We want a front panel that frames a breaker, a display and a push button on a household electrical unit. It covers a 64 x 90 cut-out in a 1 mm steel cover. Measure from the middle of the cut-out, and forward from the cover's outer face.

- Cover holes of 2.5 at ±20, ±48.5, for screws from behind.
- Breaker nose, 45 x 17.8, at height -17; DIN 43880 gives it a window of 46 x 18.6.
- Display, 50.3 x 19, at height 34.5; its face stands 6.5 forward.
- Button, 10 across, at -11.5, 11. Its flange, 13 across, reaches 4 forward and must stay captive.
- The circuit board behind them hangs on your part: front face 1.5 behind the cover's, holes of 2.5 at ±24, heights -1.5 and 18.5.

The panel lies in a recess 159 wide and 9 deep. A finger presses with about 2 N. The panel must not feed a flame. 3,000 a year.

Three windows, eight screw points and a visible face in one piece point to a moulding, in flame-retardant ABS. The display's face sets the height: at 6.5 the two are flush.

The panel is 78 x 115, so it laps the cut-out by 7 at the sides and more above and below. The wall is 2 thick. Its inside lies 4.5 forward, which leaves the button's flange 0.5 of play and keeps it captive.

Four bosses end on the cover, and four reach 1.5 further back to carry the board. All have blind 1.8 pilot holes for 2.2 mm tapping screws, so nothing shows in front. Ribs tie the bosses to the sides. At 1.1 they are little more than half the wall, to avoid sink marks.

The display and button windows have 0.8 of play. Outer walls and bosses have 1.5 degrees of draft. Two shallow grooves run down the face.

The part in FreeCAD (millimetres):

```python
"""Bezel. The origin is the panel's middle, 2.5 below that of the cut-out, on the cover's outer face; y points up, z forward."""

import math
import FreeCAD as App
import Part
from FreeCAD import Vector

BOTTOM = 60  # height of the cover's lower edge in the whole unit; it cancels out here
BEZEL_W, BEZEL_H, BEZEL_D = 78, 115, 6.5
BEZEL_Z = BOTTOM + 67.5
BEZEL_FACE_W, BEZEL_EDGE, BEZEL_SIDE_R = 61, 1.5, 11
BEZEL_WALL = 2
DRAFT = 1.5
ROOT_R = 0.5  # inside corners of the mouldings
GROOVE_X, GROOVE_W, GROOVE_D = 29, 1.4, 0.7
NOSE_WINDOW = (46, 18.6)  # DIN 43880 cover window, one pole
BOSS_D = 4.5
PILOT_D = 1.8
PILOT_MOUTH = 2.3
PILOT_FLOOR = 1
BEZEL_BOSSES = [(x, y) for x in (-20, 20) for y in (-46, 51)]
BOARD_BOSSES = [(x, y) for x in (-24, 24) for y in (1, 21)]
RIB_T, RIB_H, RIB_DRAFT, PILOT_DRAFT = 1.1, 3, 1, 0.6
RIB_LEVELS = sorted({-27, *[y for _, y in BEZEL_BOSSES + BOARD_BOSSES]})
DISPLAY_UP = 37
DISPLAY_L, DISPLAY_W, DISPLAY_H = 50.3, 19, 8  # four digits of 0.56 inch
DISPLAY_PLAY, WINDOW_R = 0.8, 0.6
BUTTON_AT = (-11.5, 13.5)
BUTTON_D = 10
DISPLAY_BOARD_BACK = DISPLAY_H - BEZEL_D  # its face lies this far behind the bezel's rim
BREAKER_Z = BOTTOM + 53
SIDES = (-1, 1)


def drafted_box(length, width, height, draft):
    """Box that stands centred on the origin and narrows upwards."""
    x, y = length / 2, width / 2
    t = height * math.tan(math.radians(draft))
    box = Part.makeWedge(-x, 0, -y, -y + t, -x + t, x, height, y, y - t, x - t)
    box.rotate(Vector(0, 0, 0), Vector(1, 0, 0), 90)
    return box


def bezel_section(inset):
    """Section across the bezel, or across its hollow, as a long bar."""
    start = Vector(BEZEL_W / 2 - inset, -BEZEL_H, 0)
    edge = Vector(start.x, -BEZEL_H, BEZEL_EDGE - inset / 2)
    face = Vector(BEZEL_FACE_W / 2, -BEZEL_H, BEZEL_D - inset)
    radius = BEZEL_SIDE_R - inset
    chord = face - edge
    outward = Vector(chord.z, 0, -chord.x).normalize()
    sagitta = radius - math.sqrt(radius**2 - (chord.Length / 2) ** 2)
    middle = (edge + face) * 0.5 + outward * sagitta
    right = [start, edge, middle, face]
    left = [Vector(-p.x, p.y, p.z) for p in right]
    outline = [
        Part.LineSegment(left[0], right[0]),
        Part.LineSegment(right[0], right[1]),
        Part.Arc(right[1], right[2], right[3]),
        Part.LineSegment(right[3], left[3]),
        Part.Arc(left[3], left[2], left[1]),
        Part.LineSegment(left[1], left[0]),
    ]
    bar = Part.Face(Part.Wire([c.toShape() for c in outline])).extrude(Vector(0, 2 * BEZEL_H, 0))
    if inset:
        corners = [e for e in bar.Edges if e.Length > BEZEL_H and e.CenterOfMass.z > 0.01]
        bar = bar.makeFillet(BEZEL_WALL / 2, corners)
    return bar


def bezel_body(inset):
    body = drafted_box(BEZEL_W, BEZEL_H - 2 * inset, BEZEL_D, DRAFT).common(bezel_section(inset))
    if inset:
        ends = [
            e for e in body.Edges
            if abs(e.CenterOfMass.y) > BEZEL_H / 2 - inset - 1 and e.CenterOfMass.z > 0.01
        ]
        body = body.makeFillet(ROOT_R, ends)
    return body


BEZEL_BOSS_ENDS = ((BEZEL_BOSSES, 0), (BOARD_BOSSES, -DISPLAY_BOARD_BACK))


def bezel_web():
    """The bosses, and the ribs that tie them to the sides; both reach into the wall."""
    root = BEZEL_D - BEZEL_WALL / 2
    rib = drafted_box(BEZEL_W, RIB_T, RIB_H + BEZEL_WALL / 2, RIB_DRAFT)
    rib.rotate(Vector(0, 0, 0), Vector(1, 0, 0), 180)
    web = Part.makeCompound([rib.translated(Vector(0, y, root)) for y in RIB_LEVELS])
    for places, end in BEZEL_BOSS_ENDS:
        root_r = BOSS_D / 2 + (root - end) * math.tan(math.radians(DRAFT))
        bosses = [Part.makeCone(BOSS_D / 2, root_r, root - end, Vector(x, y, end)) for x, y in places]
        web = web.multiFuse(bosses).removeSplitter()
        # the upright corners between these bosses and their ribs
        corners = [
            e for e in web.Edges
            if e.BoundBox.ZLength > RIB_H + 0.1
            and any(math.hypot(e.CenterOfMass.x - x, e.CenterOfMass.y - y) < BOSS_D for x, y in places)
        ]
        web = web.makeFillet(BEZEL_WALL / 2, corners)
    return web


def pilot_hole(depth):
    pilot = Part.makeCone(PILOT_D / 2, PILOT_D / 2 - depth * math.tan(math.radians(PILOT_DRAFT)), depth)
    pilot = pilot.makeFillet(ROOT_R, [e for e in pilot.Edges if e.CenterOfMass.z > depth - 0.01])
    return pilot.fuse(Part.makeCone(PILOT_MOUTH / 2, 0, PILOT_MOUTH / 2)).removeSplitter()


def rounded_rectangle(length, width, radius, centre):
    x, y = length / 2 - radius, width / 2 - radius
    arcs = [
        Part.makeCircle(radius, centre + Vector(cx, cy, 0), Vector(0, 0, 1), angle, angle + 90)
        for cx, cy, angle in ((x, y, 0), (-x, y, 90), (-x, -y, 180), (x, -y, 270))
    ]
    edges = []
    for arc, following in zip(arcs, arcs[1:] + arcs[:1]):
        edges.append(arc)
        edges.append(Part.makeLine(arc.valueAt(arc.LastParameter), following.valueAt(following.FirstParameter)))
    return Part.Wire(edges)


def window(length, width, x, y):
    """Cutter for a window that widens towards the face."""
    grow = BEZEL_WALL * math.tan(math.radians(DRAFT))
    back = rounded_rectangle(length, width, WINDOW_R, Vector(x, y, BEZEL_D - BEZEL_WALL))
    front = rounded_rectangle(length + 2 * grow, width + 2 * grow, WINDOW_R + grow, Vector(x, y, BEZEL_D))
    return Part.makeLoft([back, front], True, True)


outside, hollow, web = bezel_body(0), bezel_body(BEZEL_WALL), bezel_web()

# round the corners where the web meets the wall
room = hollow.cut(web).removeSplitter()
skins = [Part.makeCompound(s.Faces) for s in (hollow, web)]
roots = []
for e in room.Edges:
    middle = e.valueAt((e.FirstParameter + e.LastParameter) / 2)
    if middle.z > ROOT_R and all(Part.Vertex(middle).distToShape(skin)[0] < 0.001 for skin in skins):
        roots.append(e)
room = room.makeFillet(ROOT_R, roots)

# the board's bosses stand out behind the rim
behind = Part.makeBox(BEZEL_W, BEZEL_H, BEZEL_D, Vector(-BEZEL_W / 2, -BEZEL_H / 2, -BEZEL_D))
bezel = outside.fuse(web.common(behind))
bezel = bezel.cut(room)

for places, end in BEZEL_BOSS_ENDS:
    pilot = pilot_hole(BEZEL_D - PILOT_FLOOR - end)
    for x, y in places:
        bezel = bezel.cut(pilot.translated(Vector(x, y, end)))

for s in SIDES:
    points = [(-GROOVE_W / 2, 0), (-GROOVE_W / 4, -GROOVE_D), (GROOVE_W / 4, -GROOVE_D), (GROOVE_W / 2, 0)]
    points = [Vector(s * GROOVE_X + x, -BEZEL_H, BEZEL_D + z) for x, z in points]
    groove = Part.Face(Part.makePolygon(points + points[:1])).extrude(Vector(0, 2 * BEZEL_H, 0))
    floor = [e for e in groove.Edges if e.Length > BEZEL_H and e.CenterOfMass.z < BEZEL_D - GROOVE_D / 2]
    bezel = bezel.cut(groove.makeFillet(ROOT_R, floor))

bezel = bezel.cut(window(*NOSE_WINDOW, 0, BREAKER_Z - BEZEL_Z))
bezel = bezel.cut(window(DISPLAY_L + DISPLAY_PLAY, DISPLAY_W + DISPLAY_PLAY, 0, DISPLAY_UP))
button_r = (BUTTON_D + DISPLAY_PLAY) / 2
bezel = bezel.cut(
    Part.makeCone(
        button_r,
        button_r + BEZEL_WALL * math.tan(math.radians(DRAFT)),
        BEZEL_WALL,
        Vector(*BUTTON_AT, BEZEL_D - BEZEL_WALL),
    )
)

result = bezel.removeSplitter()
Part.show(result)
```
